A plastic cover closes the open end of a cast motor housing on a picking robot. Design the seal between them. It keeps out packing dust; nobody hoses the machine.

Take the motor axis as datum. The housing's rim is 122 mm wide, from 78 mm above the axis to 72 below, with 54 mm radii at the bottom and 6 mm corners on top. Its wall is 9 mm thick, and the cover has the same outline. The cover's own wall is 2.5 mm thick at the rim, and wider only round the screws.

Five M4 screws pass through steel sleeves of 5.5 mm diameter at (±55, 72), (±56.5, −10) and (0, −67.5). The sleeves hold cover and housing 1 mm apart. The housing may reach 70 °C. The cover comes off for service, so the seal has to go back on. Quantity: 600 a year.

The sleeves fix a 1 mm gap, so the seal only has to be soft and somewhat thicker. Foam 1.5 mm thick is squeezed by a third, which takes up waviness in a moulded rim without bowing it between five screws. It has to be silicone foam: at 70 °C polyethylene foam would stay flat, and not seal again after service.

The outline stays 0.3 mm inside the rim, so no foam sticks out of the gap. The opening is 102 mm wide and lies 10 mm in from the housing's outline, 1 mm past its wall. That leaves a strip 9.7 mm wide. Between the screws the cover's wall presses on only the outer 2.2 mm of it, which is enough against dust; the rest of the width is there to carry the screw holes.

Holes of 5.6 mm slip over the sleeves, which then locate the gasket while the cover is offered up. At the side screws 1.4 mm of foam remains outside the hole and 2.7 mm inside, so the ring stays in one piece when handled.

It is flat with one thickness throughout, so a steel-rule die cuts outline, opening and holes in one stroke. At 600 a year such a die is cheap enough.

CAD program (CadQuery, mm):

```python
"""Cover gasket."""

import cadquery as cq

HOUSING_W = 122
HOUSING_TOP = 78
HOUSING_BOTTOM = -72
HOUSING_R = 54
CORNER_R = 6
HOUSING_WALL = 9
GASKET_T = 1.5
GASKET_HOLE = 5.6
SCREW_INSET, SIDE_SCREW_Y, CORNER_INSET = 4.5, -10, 6
COVER_SCREWS = [
    *[(s * (HOUSING_W / 2 - CORNER_INSET), HOUSING_TOP - CORNER_INSET) for s in (1, -1)],
    *[(s * (HOUSING_W / 2 - SCREW_INSET), SIDE_SCREW_Y) for s in (1, -1)],
    (0, HOUSING_BOTTOM + SCREW_INSET),
]


def u_plate(width, top, bottom, radius, corner, inset=0):
    """The round-bottomed section of housing and cover."""
    return (
        cq.Workplane("XY", origin=(0, bottom + inset, 0))
        .box(width - 2 * inset, top - bottom - 2 * inset, GASKET_T, centered=(True, False, False))
        .edges("|Z and <Y")
        .fillet(radius - inset)
        .edges("|Z and >Y")
        .fillet(corner - inset)
    )


HOUSING_SECTION = (HOUSING_W, HOUSING_TOP, HOUSING_BOTTOM, HOUSING_R, CORNER_R)

# The rim and the opening.
rim = u_plate(*HOUSING_SECTION, 0.3)
opening = u_plate(*HOUSING_SECTION[:4], HOUSING_WALL + 9, HOUSING_WALL + 1)

gasket = (
    rim.cut(opening)
    .faces(">Z")
    .workplane(origin=(0, 0, 0))
    .pushPoints(COVER_SCREWS)
    .hole(GASKET_HOLE)
)

result = gasket
```
